- Side of an open 19-inch wall rack. 6,000 a year, half for the right, where all interfaces are turned 180° about y.
- Datum (mm): x inward from the outer face, y out from the wall, z up from mid-height.
- Equipment ears: at y = 350. Cage nuts, 9.5 square, at x = 11.45; six 44.45 units centred on z = 0, holes at unit centres and ±15.875. Free room beyond x = 19: 20 off the wall, to x = 59.
- Wall: 6 mm screws, 12 mm heads, x = 40.8; two for hanging, 190 apart; two for locking, z = ±120.
- Two ties: 2 mm tabs, outer faces z = ±134; M3 threads at x = 52, y = 10, for flush countersunk screws on 6 mm washers; 4.2 wide tongues reaching y = 0.25.
- Earth stud: 11 mm flange, y = 45, z = -111.
- Rail load: 100 N down, 125 N sideways.
- 150 cm² side airflow; 4.8 mm cable ties.
- Indoors, black.

The sideways 125 N governs. The panel is folded from 2 mm DC01, with 18.5 mm flanges along top and bottom. Each flange has five hole groups, counted from the front. The rearmost holes are 220 mm from the load, at about 175 MPa; yield is about 210 MPa. There is room for two more groups, but their holes would reach to 309 mm from the load, at about 245 MPa, and the panel would stay bent. Even with five groups, 1.5 mm sheet would pass yield. Mitred, TIG-welded corners carry the flange force into lips on the wall flange.

The rail stops 0.5 mm short of the equipment's space and keeps 2.25 mm of metal beyond each square hole. The wall flange and its lips reach 58 mm inward, to take the wall screws and, beyond them, the ties' screws and keyways. Its keyholes have slots both ways, because the symmetric panel hangs either way up.

There are 216 slots of 25 × 4 mm, giving 209 cm². Four lanced bridges leave 2.5 mm for ties.

A turret punch cuts the holes and forms bridges and countersinks in one setting. Squares are punched 9.6 mm to allow for black powder; the countersinks stay bare for earthing.

The part in FreeCAD (millimetres):

```python
"""Side panel. The left panel. Turned 180 degrees about y it is the right one.

The origin is the brief's, but y runs negative out from the wall: the rail is at y = -350.
"""

import FreeCAD as App
import Part
from FreeCAD import Vector
from math import radians, sqrt, tan

WIDTH, DEPTH, HEIGHT = 488, 350, 272
T = 2  # sheet of panels and cross members
R = 1  # inside radius of every bend
BEND = R + T  # from a bend's outer corner to the flat
RELIEF = 0.5  # notches where bends meet reach this far past them
CORNER = BEND + RELIEF
U, UNITS = 44.45, 6
RAIL_SPAN = 465.1
HOLE_STEP = 15.875
SQUARE = 9.6  # the standard's 9.5, with room for the powder
NOTCH, NOTCH_R = 2, 1  # pointer on the middle hole of each unit
TICK_L, TICK_W, TICK_DEPTH = 3.5, 0.8, 0.2  # line at the end of each unit, stamped in
TICK_X = 6  # on the flat of the rail
FLANGE = 18.5  # rail, long flanges and lips
REAR = 58  # wall flange
LIP_R = 6
SEAM_W, SEAM_DEPTH = 0.5, 0.1  # mitres and rail ends are butt-welded from end to end; the mitres keep a faint line
FLANGE_UNITS, FLANGE_START = 5, 4  # hole groups along each long flange, and where they begin behind the front; with two more, the side load would bend it for good
VENT_L, VENT_W = 25, 4
VENT_PITCH, VENT_COUNT = (31, 6.2), (9, 24)  # columns, rows
BRIDGE_L, BRIDGE_W, BRIDGE_H = 30, 8, 4.5  # lanced loops; ties and straps pass through a gap of BRIDGE_H - T
BRIDGE_RISE = 170  # from the lower pair to the upper
WALL_SPAN = 406.4
KEYHOLE_RISE, LOCK_HOLE_RISE = 190, 240
WALL_HOLE = 7.5
KEYHOLE_EYE, KEYHOLE_L = 13, 26.5  # double-ended, as the panel hangs either way up
TONGUE_W = 4.2
TONGUE_PLAY = 0.25  # a side, before the powder
FOLD_ROOM = 0.4  # the lip's bend swells into the keyway from both sides, and its place scatters
SCREW_EDGE = 6  # from the end of the lip, and from the end of the cross member
SCREW_Y = -10
HEAD_D, HEAD_RIM = 5.6, 0.2
BOND_RISE = 0.3
SINK_D, SINK_HOLE = HEAD_D + 2 * (HEAD_RIM + BOND_RISE), 4  # takes washer and head flush
RAIL_X = (WIDTH - RAIL_SPAN) / 2
WALL_X = (WIDTH - WALL_SPAN) / 2
SCREW_X = REAR - SCREW_EDGE
UNIT_Z = [(n - (UNITS - 1) / 2) * U for n in range(UNITS)]
UNIT_Y = [-DEPTH + FLANGE_START + (n + 0.5) * U for n in range(FLANGE_UNITS)]
TICK_Z = [z + U / 2 for z in UNIT_Z]
BRIDGE_SPAN = VENT_PITCH[0] * (VENT_COUNT[0] - 1)
BRIDGE_Y = [-(DEPTH + BRIDGE_SPAN) / 2, -(DEPTH - BRIDGE_SPAN) / 2]
FLANGE_END = -DEPTH + T
KEYWAY_W, KEYWAY_H = TONGUE_W + 2 * (TONGUE_PLAY + FOLD_ROOM), 2 * (T + TONGUE_PLAY) + FOLD_ROOM

X, Y, Z = Vector(1, 0, 0), Vector(0, 1, 0), Vector(0, 0, 1)


def angle_section(origin, x_dir, y_dir, leg_x, leg_y):
    """Section through one bend, with its outer corner at the origin."""

    def at(x, y):
        return origin + x_dir * x + y_dir * y

    inner = BEND - R / sqrt(2)
    outer = BEND - BEND / sqrt(2)
    outline = [
        Part.LineSegment(at(BEND, 0), at(leg_x, 0)),
        Part.LineSegment(at(leg_x, 0), at(leg_x, T)),
        Part.LineSegment(at(leg_x, T), at(BEND, T)),
        Part.Arc(at(BEND, T), at(inner, inner), at(T, BEND)),
        Part.LineSegment(at(T, BEND), at(T, leg_y)),
        Part.LineSegment(at(T, leg_y), at(0, leg_y)),
        Part.LineSegment(at(0, leg_y), at(0, BEND)),
        Part.Arc(at(0, BEND), at(outer, outer), at(BEND, 0)),
    ]
    return Part.Face(Part.Wire([curve.toShape() for curve in outline]))


def slot(centre, along, across, length, width):
    """Face of a slot with round ends, its length taken over the ends."""
    end = along * ((length - width) / 2)
    tip = along * (length / 2)
    side = across * (width / 2)
    outline = [
        Part.LineSegment(centre - end - side, centre + end - side),
        Part.Arc(centre + end - side, centre + tip, centre + end + side),
        Part.LineSegment(centre + end + side, centre - end + side),
        Part.Arc(centre - end + side, centre - tip, centre - end - side),
    ]
    return Part.Face(Part.Wire([curve.toShape() for curve in outline]))


def pointer_hole():
    """Square hole with its pointer toward -x."""
    edge = -SQUARE / 2
    outline = [
        (edge, edge),
        (-edge, edge),
        (-edge, -edge),
        (edge, -edge),
        (edge, NOTCH),
        (edge - NOTCH, 0),
        (edge, -NOTCH),
        (edge, edge),
    ]
    hole = Part.Face(Part.makePolygon([Vector(x, y, 0) for x, y in outline])).extrude(Z * T)
    tip = [e for e in hole.Edges if e.BoundBox.XMax < edge - NOTCH + 0.01]
    return hole.makeFillet(NOTCH_R, tip)


def unit_holes():
    """The three holes of one rack unit, along y."""
    squares = [
        Part.makeBox(SQUARE, SQUARE, T, Vector(-SQUARE / 2, y - SQUARE / 2, 0))
        for y in (-HOLE_STEP, HOLE_STEP)
    ]
    return Part.makeCompound([pointer_hole()] + squares)


def bridge():
    """Strap along y, pushed up toward +x between two ramps of 45 degrees."""
    foot, top = BRIDGE_L / 2, BRIDGE_L / 2 - BRIDGE_H
    skew = T / 2 * tan(radians(45 / 2))  # the ramps keep the sheet's thickness
    half = [(T + BRIDGE_H, top + skew), (T, foot + skew), (0, foot + skew), (0, foot - skew), (BRIDGE_H, top - skew)]
    outline = half + [(x, -y) for x, y in reversed(half)]
    points = [Vector(x, y, -BRIDGE_W / 2) for x, y in outline + outline[:1]]
    return Part.Face(Part.makePolygon(points)).extrude(Z * BRIDGE_W)


top = HEIGHT / 2
holes = unit_holes()

# Web, wall flange and rail
bend_length = Z * (2 * (top - BEND))
rear = angle_section(Vector(0, 0, BEND - top), X, -Y, REAR, DEPTH / 2).extrude(bend_length)
front = angle_section(Vector(0, -DEPTH, BEND - top), X, Y, FLANGE, DEPTH / 2).extrude(bend_length)
rail = Part.makeBox(FLANGE - CORNER, T, HEIGHT, Vector(CORNER, -DEPTH, -top))
panel = rear.fuse(front).fuse(rail).removeSplitter()

# Long flange and lip at the bottom, mirrored to the top; welded to each other and to the rail
lip = angle_section(Vector(CORNER, 0, 0), -Y, Z, FLANGE, CORNER).extrude(X * (REAR - CORNER))
lip_corner = [e for e in lip.Edges if e.BoundBox.XMin > REAR - 0.01 and e.BoundBox.YMax < -FLANGE + 0.01]
lip = lip.makeFillet(LIP_R, lip_corner)
rim = angle_section(Vector(0, -CORNER, 0), X, Z, FLANGE, CORNER).extrude(Y * (FLANGE_END + CORNER))
rim = rim.fuse(lip).removeSplitter()
rim = rim.cut([holes.translated(Vector(RAIL_X, y, 0)) for y in UNIT_Y])
seam = Part.makeBox(2 * FLANGE, SEAM_W, SEAM_DEPTH, Vector(-FLANGE, -SEAM_W / 2, 0))
seam.Placement = App.Placement(Vector(FLANGE / 2, -FLANGE / 2, 0), App.Rotation(Z, -45))
rim = rim.cut(seam)  # line of the mitre's weld
screw = Vector(SCREW_X, SCREW_Y, 0)
rim = rim.cut(Part.makeCylinder(SINK_HOLE / 2, T, screw))
rim = rim.cut(Part.makeCone(SINK_D / 2, 0, SINK_D / 2, screw))
bottom_rim = rim.translated(Vector(0, 0, -top))
top_rim = rim.mirror(Vector(0, 0, top / 2), Z)
panel = panel.fuse(bottom_rim).fuse(top_rim).removeSplitter()

# Bend reliefs at the four corners of the web
panel = panel.cut([
    Part.makeBox(2 * CORNER, 2 * CORNER, 2 * CORNER, Vector(-CORNER, y - CORNER, z - CORNER))
    for y in (0, -DEPTH)
    for z in (-top, top)
])

# Keyways for the cross members' tongues, through the lips' bends
panel = panel.cut([
    Part.makeBox(KEYWAY_W, 2 * CORNER, 2 * KEYWAY_H, Vector(SCREW_X - KEYWAY_W / 2, -CORNER, z - KEYWAY_H))
    for z in (-top, top)
])

# Rail holes and unit lines
rail_holes = holes.rotated(Vector(0, 0, 0), X, 90)
panel = panel.cut([rail_holes.translated(Vector(RAIL_X, FLANGE_END, z)) for z in UNIT_Z])
panel = panel.cut([
    Part.makeBox(TICK_L, TICK_DEPTH, TICK_W, Vector(TICK_X - TICK_L / 2, -DEPTH, z - TICK_W / 2))
    for z in TICK_Z
])

# Keyholes and locking holes
keyholes = [Vector(WALL_X, 0, -KEYHOLE_RISE / 2), Vector(WALL_X, 0, KEYHOLE_RISE / 2)]
lock_holes = [Vector(WALL_X, 0, -LOCK_HOLE_RISE / 2), Vector(WALL_X, 0, LOCK_HOLE_RISE / 2)]
panel = panel.cut([Part.makeCylinder(KEYHOLE_EYE / 2, T, p, -Y) for p in keyholes])
panel = panel.cut([slot(p, Z, X, KEYHOLE_L, WALL_HOLE).extrude(Y * -T) for p in keyholes])
panel = panel.cut([Part.makeCylinder(WALL_HOLE / 2, T, p, -Y) for p in lock_holes])

# Vents, and a tie bridge at each corner of their field
vent = slot(Vector(0, 0, 0), Y, Z, VENT_L, VENT_W).extrude(X * T)
vent_y = [-DEPTH / 2 + (n - (VENT_COUNT[0] - 1) / 2) * VENT_PITCH[0] for n in range(VENT_COUNT[0])]
vent_z = [(n - (VENT_COUNT[1] - 1) / 2) * VENT_PITCH[1] for n in range(VENT_COUNT[1])]
panel = panel.cut([vent.translated(Vector(0, y, z)) for y in vent_y for z in vent_z])
bridges = [Vector(0, y, z) for y in BRIDGE_Y for z in (-BRIDGE_RISE / 2, BRIDGE_RISE / 2)]
window = Part.makeBox(T, BRIDGE_L, BRIDGE_W, Vector(0, -BRIDGE_L / 2, -BRIDGE_W / 2))
panel = panel.cut([window.translated(p) for p in bridges])
strap = bridge()
panel = panel.multiFuse([strap.translated(p) for p in bridges])

result = panel.removeSplitter()
Part.show(result)
```
